A vacuum gripper for cartons has a base plate with channels milled into its top, which link thirty suction cups. Design what closes those channels. Positions are from the plate's centre.

- Base plate: 500 × 420 mm, with channels 44 mm wide. M6 threads lie at x 0, ±118 and ±236 with y ±196, and at (±236, ±65). A gasket lies on top.
- Two beams that carry the gripper stand on this part at y ±80. M8 screws come up through it into them at x ±80 and ±160.
- The ejector, 0.9 kg, stands on top. Its suction port, 24 mm wide, opens downward at (−200, 0) with an O-ring of 30 mm mean diameter round it. Two M5 screws come down through it at (−160, ±18).
- Load: up to 0.1 MPa of outside pressure over the channels.
- Mass counts against the payload. One per robot, 300 a year.

Everything that meets this part is flat, so it is a plain sheet, cut by laser and tapped. Aluminium 6061 weighs a third of steel, which matters on a 500 × 420 mm plate at the end of a robot.

Outside pressure presses it into the channels. A strip across a 44 mm channel sees 0.1 × 44² / 8 = 24 N mm per millimetre of length. At 6 mm thickness that is only 4 MPa, so strength would allow less. But the ejector's two M5 screws need about 5 mm of thread and must end short of the gasket, and the sheet has to stay flat on the gasket between its edge screws.

Fourteen 6.6 mm holes follow the base plate's threads round the rim. Eight 9 mm holes pass the beams' screws, which also clamp the middle of the sheet between beams and base plate. One 24 mm hole leads to the ejector. The face round it stays plain for the O-ring.

CAD program (build123d, mm):

```python
"""Manifold lid."""

import math
from typing import NamedTuple
from build123d import *

COARSE = {3: 0.5, 4: 0.7, 5: 0.8, 6: 1, 8: 1.25, 10: 1.5, 12: 1.75, 16: 2, 20: 2.5}  # ISO 261 pitches
CLEAR = {3: 3.4, 4: 4.5, 5: 5.5, 6: 6.6, 8: 9, 10: 11, 12: 13.5, 16: 17.5, 20: 22}  # ISO 273, medium


class Holes(NamedTuple):
    """Like holes that start on a face, whose z points out of the metal."""
    face: Plane
    points: list
    d: float  # drilled or reamed size
    depth: float  # of the full diameter
    tap: float = 0
    pitch: float = 0
    thread: float = 0  # tapped length
    sink: tuple = ()  # counterbore: diameter, depth
    reamed: bool = False


class Bore(NamedTuple):
    """A milled round seat; with no depth, a faced pad."""
    face: Plane
    d: float
    depth: float = 0
    cored: float = 0  # the hole that is there already
    lead: float = 0  # lead-in chamfer
    stock: float = 0  # metal above the face
    boss: float = 0  # what stays standing in the middle


class Pocket(NamedTuple):
    """A milled rectangle with round corners."""
    face: Plane
    long: float
    wide: float
    corner: float
    depth: float = 0
    stock: float = 0


def four(x, y, about=(0, 0)):
    return [(about[0] + i * x, about[1] + j * y) for i, j in ((1, 1), (-1, 1), (-1, -1), (1, -1))]


def rect(long, wide, corner, about=(0, 0)):
    return [(*p, corner) for p in four(long / 2 - corner, wide / 2 - corner, about)]


def top(z, at=(0, 0)):
    return Plane((*at, z), x_dir=(1, 0, 0), z_dir=(0, 0, 1))


def clear(face, points, size, depth, sink=()):
    return Holes(face, points, CLEAR[size], depth, sink=sink)


def tapped(face, points, size, thread, pitch=0.0, depth=0.0):
    pitch = pitch or COARSE[size]
    return Holes(face, points, round(size - pitch + 0.001, 1), depth or math.ceil(thread + 2.5 * pitch), size, pitch, thread)


BEAM_Y = 80
MANIFOLD = (500, 420)
MANIFOLD_CORNER = 12
LID_PLATE_T = 6
CUP_PITCH, CUP_COLUMNS, CUP_ROWS = 80, 6, 5
CUP_POINTS = [((i - (CUP_COLUMNS - 1) / 2) * CUP_PITCH, (j - (CUP_ROWS - 1) / 2) * CUP_PITCH) for i in range(CUP_COLUMNS) for j in range(CUP_ROWS)]
SUCTION_AT, SUCTION_D = (CUP_POINTS[0][0], 0), 24
BEAM_BOLTS = four(CUP_PITCH, BEAM_Y) + four(2 * CUP_PITCH, BEAM_Y)
LID_PLATE_BOLTS = [(x, y) for x in (-236, -118, 0, 118, 236) for y in (-196, 196)] + four(236, 65)
EJECTOR_AT = (-165, 0)
EJECTOR_BOLTS = [(5, 18), (5, -18)]
EJECTOR_THREADS = tapped(top(LID_PLATE_T, EJECTOR_AT), EJECTOR_BOLTS, 5, LID_PLATE_T)


def belt(corners, inset=0.0, z=0.0):
    """The outline round corners (x, y, radius), listed against the clock; a hollow corner has a negative radius."""
    rounds = [(Vector(x, y, z), r - inset) for x, y, r in corners]
    if len(rounds) == 1:
        return Wire.make_circle(rounds[0][1], Plane(rounds[0][0]))
    runs = []
    for (a, ra), (b, rb) in zip(rounds, rounds[1:] + rounds[:1]):
        way, sine = (b - a).normalized(), max(-1, min(1, round((ra - rb) / (b - a).length, 9)))
        out = way * sine + Vector(way.Y, -way.X) * math.sqrt(1 - sine * sine)
        runs.append((a + out * ra, b + out * rb, out))
    edges = []
    for (_, start, out), (end, onward, _) in zip(runs[-1:] + runs[:-1], runs):
        edges.append(Edge.make_tangent_arc(start, Vector(-out.Y, out.X), end))
        if (onward - end).length > 0.001:
            edges.append(Edge.make_line(end, onward))
    return Wire(edges)


def prism(corners, z0, z1, inset=0.0):
    return Solid.extrude(Face(belt(corners, inset, z0)), Vector(0, 0, z1 - z0))


def spun(points):
    """A solid of revolution about z through (diameter, z)."""
    return Solid.revolve(Face(Wire.make_polygon([(d / 2, 0, z) for d, z in points])), 360, Axis.Z)


def cutters(feature):
    """What the machine takes away for a feature."""
    f = feature
    if isinstance(f, Pocket):
        return [f.face * prism(rect(f.long, f.wide, f.corner), -f.depth, f.stock + 0.2)]
    if isinstance(f, Bore):
        mouth = [(f.d, -f.lead), (f.d + 2 * f.lead, 0), (f.d + 2 * f.lead, 0.2)] if f.lead else [(f.d, f.stock + 0.2)]
        return [f.face * spun([(f.boss, -f.depth), (f.d, -f.depth), *mouth, (f.boss, mouth[-1][1])])]
    outline = [(0, -f.depth - 0.3 * f.d), (f.d, -f.depth)]
    if f.tap:
        outline = [*outline, (f.d, -f.thread), (f.tap, -f.thread)] if f.depth > f.thread else [outline[0], (f.tap, -f.thread)]
    if f.sink:
        outline += [(f.d, -f.sink[1]), (f.sink[0], -f.sink[1])]
    hole = spun([*outline, (outline[-1][0], 0.2), (0, 0.2)])
    return [f.face.location * Pos(*p) * hole for p in f.points]


def machine(*features):
    """Cuts the features from the part that is being built."""
    for feature in features:
        add(cutters(feature), mode=Mode.SUBTRACT)


def plate(corners, thickness, *holes, windows=()):
    with BuildPart() as part:
        extrude(Face(belt(corners), [belt(w) for w in windows]), thickness, dir=(0, 0, 1))
        machine(*holes)
    return part.part


def cover_holes(thickness):
    face = top(thickness)
    return clear(face, BEAM_BOLTS, 8, thickness), clear(face, LID_PLATE_BOLTS, 6, thickness), Holes(face, [SUCTION_AT], SUCTION_D, thickness)


result = plate(rect(*MANIFOLD, MANIFOLD_CORNER), LID_PLATE_T, *cover_holes(LID_PLATE_T), EJECTOR_THREADS)
```
